- Four posts carry the flat ring that drives a steriliser's lid lock, guide it as it turns by hand, and stop it at both ends of its travel. That makes 2,400 a year.
- Datum: top of the steel plate on which the posts stand, and the post's axis.
- Plate: an M6 thread on the axis.
- Ring: stainless steel, 4 mm thick, underside 44 mm up. It turns 14° about a centre 254 mm from the post. The post stands in an arc-shaped slot, 10.4 mm wide, whose ends are the stops.
- Above the ring: an 18 mm washer under the head of an M6 screw. It must keep the ring down without clamping it.
- Room: a gutter wall stands 12 mm from the axis.
- Load: 80 N at the knob, 362 mm from the ring's centre, gives 80 × 362 / 254 = 114 N on one post at a stop.
- Surroundings: warm, greased, with occasional splashes of water.

A stainless ring sliding on stainless posts could seize, so the posts are phosphor bronze, which runs well against steel and resists water. They are turned from 16 mm bar, with the full bar diameter as the body.

The body is 44 mm high and its shoulder carries the ring. Above it a 10 mm neck stands in the slot with 0.2 mm of play at each side. The neck is 4.4 mm high, 0.4 mm more than the ring's thickness. The washer clamps on the neck, so the screw can be fully tightened and the ring still turns.

At a stop, 114 N acts about 46 mm above the plate and tries to tip the post with 5.2 N·m. The 16 mm foot resists this as long as the screw clamps with about 5,240 / 8 = 660 N, which is little for M6. The foot also stays 4 mm clear of the gutter wall.

A 6.6 mm bore runs right through for the screw, so the post needs no thread of its own.

CAD program (build123d, mm):

```python
"""Ring post."""

from build123d import *

PLATE_Z = 787
RING_Z = 831
RING_T = 4
POST_D = 16
POST_NECK = 10
POST_H = RING_Z - PLATE_Z
POST_OUTSIDE = [(POST_NECK / 2, POST_H + RING_T + 0.4), (POST_NECK / 2, POST_H), (POST_D / 2, POST_H), (POST_D / 2, 0)]
profile = POST_OUTSIDE + [(3.3, 0), (3.3, POST_OUTSIDE[0][1])]

with BuildPart() as piece:
    with BuildSketch(Plane.XZ):
        Polygon(profile, align=None)
    revolve()

result = piece.part
```
